This part holds a 1,285 kg cleanroom robot arm and its 250 kg of load to the floor, and carries the oil-filled reducer on which the arm turns; 300 are needed a year. Measured from the turning axis and the floor, it takes eight M24 bolts 458 mm out and 56 mm to either side of four lines at 45° to the front, with a 16 mm pin 464 mm out on each line; the reducer's 350 mm spigot reaches 58 mm down from a seat at 266 mm, with eighteen M12 screws on 382 mm; a sliding stop needs two shoulder screws at that height, 230 mm out at 157° and 219° from the front; and a junction box sits on a rear face 476 mm out. Angles run counter-clockwise, seen from above. A 16 mm pin for zeroing the axis is pressed in beside the reducer, 218 mm out at 60°; a sheet skirt takes sixteen M5 screws at a height of 104 mm; and a holder for the cables takes two M8 screws, its middle 200 mm out at 274° and its foot at a height of 92 mm. The arm tilts it with 14 kN m, or at most 40 kN m in an emergency stop, while a cable loop rolls round the axis at heights of 103 to 137 mm, no closer than 159 mm.

The cable loop decides the shape: a wide reducer seat on a narrow neck, over a wide foot. Sand-cast ductile iron gives that in one piece, with a closed sump under the reducer.

The neck is about 255 mm outside and 210 mm inside just above its root fillet. At 40 kN m it sees 40 × 10⁶ ÷ 879,000 mm³ ≈ 46 MPa, which ductile iron bears easily. It stays 27 mm clear of the cables.

A 22 mm deck and six 20 mm ribs lead the moment out to the outer ring and its four feet, 38 mm thick under the bolt washers. The sole touches the floor only with an inner ring and with an outer one that includes the feet and the box's pad, so little area is milled. The reducer bore is 61 mm deep, 3 mm more than the spigot. A well in the sump floor leads to a drain plug in the hub's side.

The model, in FreeCAD:

```python
"""Base frame."""

import math
import FreeCAD as App
import Part
from FreeCAD import Vector

STOCK = 4  # machining allowance on castings
LEAD_IN = 1
PITCH = {5: 0.8, 6: 1, 8: 1.25, 12: 1.75, 16: 2}
DRILL_POINT, JIG_DRILL_POINT = 140, 118
CONDUIT_D = 50
CLAMP_SCREWS = [(0, -37), (0, 37)]


def polar(radius, angle):
    return radius * math.cos(math.radians(angle)), radius * math.sin(math.radians(angle))


def bolt_circle(d, count, first=None):
    return [polar(d / 2, (180 / count if first is None else first) + 360 * k / count) for k in range(count)]


def about_z(angle):
    """The frame turned about z."""
    return App.Placement(Vector(0, 0, 0), App.Rotation(Vector(0, 0, 1), angle))


def top(height, on=App.Placement(), x=0, y=0):
    """The plane at that height that looks along the frame's z."""
    return on * App.Placement(Vector(x, y, height), App.Rotation())


def under(height):
    """The plane at that height that looks against the frame's z."""
    return App.Placement(Vector(0, 0, height), App.Rotation(Vector(1, 0, 0), 180))


def radial(radius, angle, height, rise=0):
    """The plane that touches a barrel or cone about the frame's z."""
    return about_z(angle) * App.Placement(Vector(radius, 0, height), App.Rotation(Vector(0, 1, 0), 90 - rise))


def outline(points):
    """A face in XY through (x, y) or (x, y, corner radius)."""
    corners = [Vector(p[0], p[1], 0) for p in points]
    runs = []  # the points of each corner: one if sharp, three on the arc if rounded
    for k, p in enumerate(points):
        corner = corners[k]
        if len(p) == 2:
            runs.append([corner])
            continue
        radius = p[2]
        back = (corners[k - 1] - corner).normalize()
        ahead = (corners[(k + 1) % len(corners)] - corner).normalize()
        half = back.getAngle(ahead) / 2
        middle = (back + ahead).normalize()
        reach = radius / math.tan(half)
        runs.append([corner + back * reach, corner + middle * (radius / math.sin(half) - radius), corner + ahead * reach])
    edges = []
    for k, run in enumerate(runs):
        edges.append(Part.LineSegment(runs[k - 1][-1], run[0]).toShape())
        if len(run) == 3:
            edges.append(Part.Arc(*run).toShape())
    return Part.Face(Part.Wire(edges))


def pad(points, low, high, on=App.Placement()):
    solid = outline(points).extrude(Vector(0, 0, high - low))
    return solid.transformed(top(low, on).toMatrix())


def turn(profile, on=App.Placement(), angle=360):
    """Revolves (radius, height) about the frame's z."""
    face = outline(profile)
    face.rotate(Vector(0, 0, 0), Vector(1, 0, 0), 90)
    return face.revolve(Vector(0, 0, 0), Vector(0, 0, 1), angle).transformed(on.toMatrix())


def boss(d, low, high, on=App.Placement(), at=(0, 0)):
    return Part.makeCylinder(d / 2, high - low).transformed(top(low, on, *at).toMatrix())


def seat(face, d, depth, fit=False, over=STOCK, at=((0, 0),)):
    """Cutters for machined seats."""
    r = d / 2
    if fit:
        mouth = [(r, -LEAD_IN), (r + LEAD_IN, 0), (r + LEAD_IN, 0.5), (0, 0.5)]
    else:
        mouth = [(r, over + 0.5), (0, over + 0.5)]
    cutter = turn([(0, -depth), (r, -depth), *mouth])
    return [cutter.transformed(top(0, face, x, y).toMatrix()) for x, y in at]


def drilled(d, depth, kind):
    """Diameter and full depth of the drill that opens a blind hole."""
    if kind == "tap":
        return round(d - PITCH[d] + 0.01, 1), depth + 3 * PITCH[d]
    if kind == "ream":
        return round(d) - 0.3, depth + 0.5
    return d, depth


def holes(face, at, d, depth, kind="drill", through=False):
    """Cutters for drilled, tapped and reamed holes."""
    r = d / 2
    if through:
        profile = [(0, -depth - 1), (r, -depth - 1)]
    else:
        drill_d, drill_depth = drilled(d, depth, kind)
        angle = DRILL_POINT if kind == "tap" else JIG_DRILL_POINT
        profile = [(0, -drill_depth - drill_d / 2 / math.tan(math.radians(angle / 2))), (drill_d / 2, -drill_depth)]
        if kind != "drill":
            profile += [(drill_d / 2, -depth), (r, -depth)]
    cutter = turn(profile + [(r, 1), (0, 1)])
    return [cutter.transformed(top(0, face, x, y).toMatrix()) for x, y in at]


MAIN_CASE, MAIN_CASE_SCREW, MAIN_CASE_HOLES = 350, 12, bolt_circle(382, 18)
DECK_Z, DECK_WALL = 92, 22
HUB_Z, HUB_R, WAIST_R = 266, 222, 124
SKIRT_LOW, SKIRT_HIGH, SKIRT_SHEET = (430, 93), (382, 287), 1.5  # outside radius and height
SKIRT_SLOPE = math.degrees(math.atan2(SKIRT_LOW[0] - SKIRT_HIGH[0], SKIRT_HIGH[1] - SKIRT_LOW[1]))
SKIRT_COUNT = 4
SKIRT_SCREW_Z = 104
SKIRT_SCREW_ANGLES = (-38.4, -19.2, 19.2, 38.4)
FOOT_ANGLES, FOOT_HEIGHT, FOOT_HALF, FOOT_TOE, FOOT_HEEL = (45, 135, 225, 315), 40, 92, 486, 429
FOOT_POCKET = [(FOOT_HEEL, -FOOT_HALF, 16), (520, -FOOT_HALF - 30), (520, FOOT_HALF + 30), (FOOT_HEEL, FOOT_HALF, 16)]
FLOOR_BOLT, FLOOR_SEAT, FLOOR_SEAT_D = (458, 56), FOOT_HEIGHT - 2, 50  # for an ISO 7089 M24 washer, and a 36 mm socket from above
RIB_ANGLES = (0, 45, 90, 135, 285, 315)
BOX_PAD_X, BOX_PAD_HALF, BOX_ENTRY_Z = -476, 112, 45
STOP_R = 230
STOP_SCREW_ANGLE = 31
STRIKER_ANGLE = 8
STOP_SCREW_D = 20
STOP_SCREW_THREAD = (16, 22)
STOP_SCREW_SUNK = 19.4
STOP_ANGLE, STOP_LEDGE_R, STOP_LEDGE_ANGLE = 180 + STRIKER_ANGLE, 252, STOP_SCREW_ANGLE + 8
A1_GAUGE_AT, NOTCH_PIN_D, NOTCH_PIN_SEAT = polar(218, 60), 16, 24
SUMP_Z, SUMP_DRAIN = 200, radial(HUB_R, 0, 194)
BASE_PROFILE = [(0, 178), (85, 178), (104, 160), (107, -STOCK), (137, -STOCK), (140, DECK_Z - DECK_WALL), (404, DECK_Z - DECK_WALL), (412, -STOCK),
                (464, -STOCK), (462, 24), (448, DECK_Z - 6), (442, DECK_Z), (428.2, DECK_Z), (415.9, 142), (410, 142), (409, DECK_Z, 12),
                (WAIST_R, DECK_Z, 22), (WAIST_R + 10, 152), (HUB_R, 212), (HUB_R - 1, HUB_Z + STOCK), (MAIN_CASE / 2 - STOCK, HUB_Z + STOCK),
                (MAIN_CASE / 2 - STOCK - 2, SUMP_Z), (0, SUMP_Z)]
CABLE_SLOT = [(-300, -190, 30), (-290, -122, 30), (-54, -162, 30), (-64, -230, 30)]


def skirt_face(angle, inset=0):
    radius = SKIRT_LOW[0] - (SKIRT_SCREW_Z - SKIRT_LOW[1]) * math.tan(math.radians(SKIRT_SLOPE))
    return top(-inset, radial(radius, angle, SKIRT_SCREW_Z, SKIRT_SLOPE))


def on_feet(points):
    turned = [about_z(a).multVec(Vector(x, y, 0)) for a in FOOT_ANGLES for x, y in points]
    return [(p.x, p.y) for p in turned]


BOX_PAD = App.Placement(Vector(BOX_PAD_X, 0, 64), App.Rotation(Vector(0, -1, 0), Vector(0, 0, 1), Vector(-1, 0, 0), "ZXY"))
JUNCTION_ENTRY = (0, BOX_ENTRY_Z - BOX_PAD.Base.z)
JUNCTION_SCREWS = [(x, y) for x in (-80, 80) for y in (-36, 10)] + [(y, JUNCTION_ENTRY[1]) for _, y in CLAMP_SCREWS]
BASE_CLAMP = top(DECK_Z, about_z(8), -14, -200)
FLOOR_HOLES = on_feet([(FLOOR_BOLT[0], s * FLOOR_BOLT[1]) for s in (1, -1)])
STOP_SCREWS = [polar(STOP_R, STOP_ANGLE + s * STOP_SCREW_ANGLE) for s in (1, -1)]
BASE_SOLE = [seat(under(0), 990, 0)]  # outer and inner sole
BASE_TOP = [seat(top(HUB_Z), 2 * STOP_LEDGE_R + 10, 0),  # hub face
            seat(top(HUB_Z), MAIN_CASE, 61, True),  # reducer bore
            holes(top(HUB_Z), MAIN_CASE_HOLES, MAIN_CASE_SCREW, 24, "tap"),  # reducer screws
            seat(top(HUB_Z), STOP_SCREW_D, STOP_SCREW_SUNK, True, 0, STOP_SCREWS),  # stop screw seats
            holes(top(HUB_Z - STOP_SCREW_SUNK), STOP_SCREWS, STOP_SCREW_THREAD[0], STOP_SCREW_THREAD[1] + 4, "tap"),  # stop screws
            holes(top(HUB_Z), [A1_GAUGE_AT], NOTCH_PIN_D, NOTCH_PIN_SEAT, "ream")]  # notch pin
BASE_SPOT_FACES = seat(top(FOOT_HEIGHT), FLOOR_SEAT_D, FOOT_HEIGHT - FLOOR_SEAT, over=0, at=FLOOR_HOLES)  # floor bolt seats
BASE_DRAINS = holes(top(DECK_Z), bolt_circle(740, 4, 22), 7, DECK_WALL, through=True)
BASE_FLOOR = [holes(under(0), FLOOR_HOLES, 26, FOOT_HEIGHT, through=True),  # floor bolts M24
              holes(under(0), on_feet([(FLOOR_BOLT[0] + 6, 0)]), 16, FOOT_HEIGHT, "ream", True)]  # locating bores
BASE_OIL = holes(SUMP_DRAIN, [(0, 0)], 16, 60, "tap", True)  # drains the well in the sump's floor; the gear is filled from above, through the arm's foot
BASE_JIG = [holes(BOX_PAD, JUNCTION_SCREWS, 8, 16, "tap"),  # junction box
            holes(BOX_PAD, [(-64, -14), (64, -14)], 6, 13, "tap"),  # earth screws
            holes(top(SUMP_Z), [(HUB_R - 66, 0)], 22, 15),  # sump well
            holes(BASE_CLAMP, CLAMP_SCREWS, 8, DECK_WALL, "tap", True),  # conduit clamp
            BASE_OIL,
            *[holes(skirt_face(90 * k + a, SKIRT_SHEET), [(0, 0)], 5, 12, "tap") for k in range(SKIRT_COUNT) for a in SKIRT_SCREW_ANGLES]]


def base_casting():
    body = turn(BASE_PROFILE, about_z(180))
    body = body.cut(boss(42, -12, 1, SUMP_DRAIN))  # the drain boss fills this gap in the hub's rim
    added, removed = [], []
    for angle in FOOT_ANGLES:
        foot = about_z(angle)
        # the pocket trims the foot to its height
        added.append(pad([(FOOT_HEEL, 6 - FOOT_HALF), (FOOT_TOE, 6 - FOOT_HALF, 12), (FOOT_TOE, FOOT_HALF - 6, 12), (FOOT_HEEL, FOOT_HALF - 6)],
                         -STOCK, FOOT_HEIGHT + 1, foot))
        removed.append(pad(FOOT_POCKET, FOOT_HEIGHT, DECK_Z + 10, foot))
    added.append(turn([(180, HUB_Z - 76), (STOP_LEDGE_R, HUB_Z - 62), (STOP_LEDGE_R, HUB_Z + STOCK), (180, HUB_Z + STOCK)],
                      about_z(STOP_ANGLE - STOP_LEDGE_ANGLE), 2 * STOP_LEDGE_ANGLE))  # carries the trailing stop
    added.append(boss(NOTCH_PIN_D + 20, HUB_Z - 46, HUB_Z + STOCK, at=A1_GAUGE_AT))
    # the drain boss stays clear of the sump and ends inside its floor
    added.append(boss(46, -104, 0, SUMP_DRAIN).cut(boss(MAIN_CASE - 2 * STOCK - 4.2, SUMP_Z - 10, HUB_Z)))
    for angle in RIB_ANGLES:
        added.append(pad([(125, -10), (420, -10), (420, 10), (125, 10)], 8, DECK_Z - 10, about_z(angle)))
    added.append(pad([(-436, -BOX_PAD_HALF), (BOX_PAD_X, -BOX_PAD_HALF, 8), (BOX_PAD_X, BOX_PAD_HALF, 8), (-436, BOX_PAD_HALF)], -STOCK, DECK_Z - 2))
    removed.append(pad([(-380, -98), (BOX_PAD_X + 32, -98, 10), (BOX_PAD_X + 32, 98, 10), (-380, 98)], -10, DECK_Z - DECK_WALL - 2))
    removed.append(boss(CONDUIT_D + 8, -80, 1, BOX_PAD, JUNCTION_ENTRY))
    removed.append(pad(CABLE_SLOT, DECK_Z - DECK_WALL - 1, DECK_Z + 1))
    casting = body.multiFuse(added)
    for cutter in removed:
        casting = casting.cut(cutter)
    return casting


base = base_casting()
for cutters in [*BASE_SOLE, *BASE_TOP, BASE_SPOT_FACES, BASE_DRAINS, *BASE_FLOOR, *BASE_JIG]:
    base = base.cut(cutters)

result = base
Part.show(result)
```
